Small axle wanted for an idler gear in a robot finger's spur train. Heights are from the middle of the link (mm).

The aluminium core has a 1.5 mm reamed hole, with its mouth in a flat boss, 2.9 across, at height 6.65. A motor's face lies right behind it at 5.5 and overlaps the hole, so nothing may stick through to the motor. The bronze idler has a 2 mm bore, runs from 6.7 to 8.85, and slides on after the axle is in. A cover closes over both at 8.9.

The idler turns at up to 9,500 rpm in grease, and presses sideways with 9 N at most. The axle must stay square and must not turn or creep. Dry rooms; quantity 1,500 a year.

At 9,500 rpm a 2 mm bore slides at about 1 m/s, so the journal has to be hard and smooth. I turn the pin from 42CrMo4, harden it, and grind shank and journal in one holding to keep them in line.

The journal is 1.98 mm, which leaves the idler 0.02 mm to run on a film of grease. It ends level with the idler at 8.85, just under the cover, so the cover keeps it from working out.

The shank is 1.515 mm, pressed into the 1.5 mm hole. It is only 1.1 mm long, because it has to stop at 5.55, short of the motor. So short a fit wouldn't hold the pin square by itself; the step up to the journal has to sit on the boss and do that. The grinding wheel leaves a radius of up to about 0.1 mm in the corner under a step, and the hole's mouth has no chamfer to clear it, so on a plain shank the step could stand off by as much, with only 0.05 mm free under the cover. So I turn a groove into the shank right under the step, 0.2 mm wide and 0.1 mm deep; the wheel runs out in it, and the step sits flat. Groove and end chamfer leave 0.75 mm of the shank to grip. With 9 N acting 1.1 mm above the step, the shank bends most at the groove's lower edge, at 9 N × 1.3 mm / 0.223 mm³ = 52 MPa, which is little for hardened steel. Small chamfers on both ends help pin and idler to start.

The model, in build123d:

```python
"""Idler pin. Hardened and ground, and pressed into the core as far as its shoulder. The gear cover shuts in both pin and idler."""

from build123d import *

SNUG = 0.02
PLAY = 0.05
GEAR_Z = 6.7
IDLER_Z = 7.85
GEAR_WIDTH = 1
IDLER_BORE = 2
SHANK_D = 1.5
SHANK_PRESS = 0.015
SHANK_GROOVE = (0.2, 0.1)  # width and depth; the grinding wheel runs out in it, so that the shoulder sits flat
MOTOR_Z = 5.5
UP = (Align.CENTER, Align.CENTER, Align.MIN)
IDLER_END = IDLER_Z + GEAR_WIDTH
IDLER_SEAT = GEAR_Z - PLAY


def rod(d, z0, z1, mode=Mode.ADD):
    with Locations((0, 0, min(z0, z1))):
        Cylinder(d / 2, abs(z1 - z0), align=UP, mode=mode)


def rims(part, d, *heights):
    """The circular edges of that diameter at those heights."""
    return [e for e in part.edges().filter_by(GeomType.CIRCLE) if abs(2 * e.radius - d) < 0.001 and any(abs(e.arc_center.Z - z) < 0.001 for z in heights)]


with BuildPart() as pin:
    rod(SHANK_D + SHANK_PRESS, MOTOR_Z + PLAY, IDLER_SEAT - SHANK_GROOVE[0])
    chamfer(rims(pin, SHANK_D + SHANK_PRESS, MOTOR_Z + PLAY), 0.15)
    rod(SHANK_D + SHANK_PRESS - 2 * SHANK_GROOVE[1], IDLER_SEAT - SHANK_GROOVE[0], IDLER_SEAT)
    rod(IDLER_BORE - SNUG, IDLER_SEAT, IDLER_END)
    chamfer(rims(pin, IDLER_BORE - SNUG, IDLER_END), 0.2)

result = pin.part
```
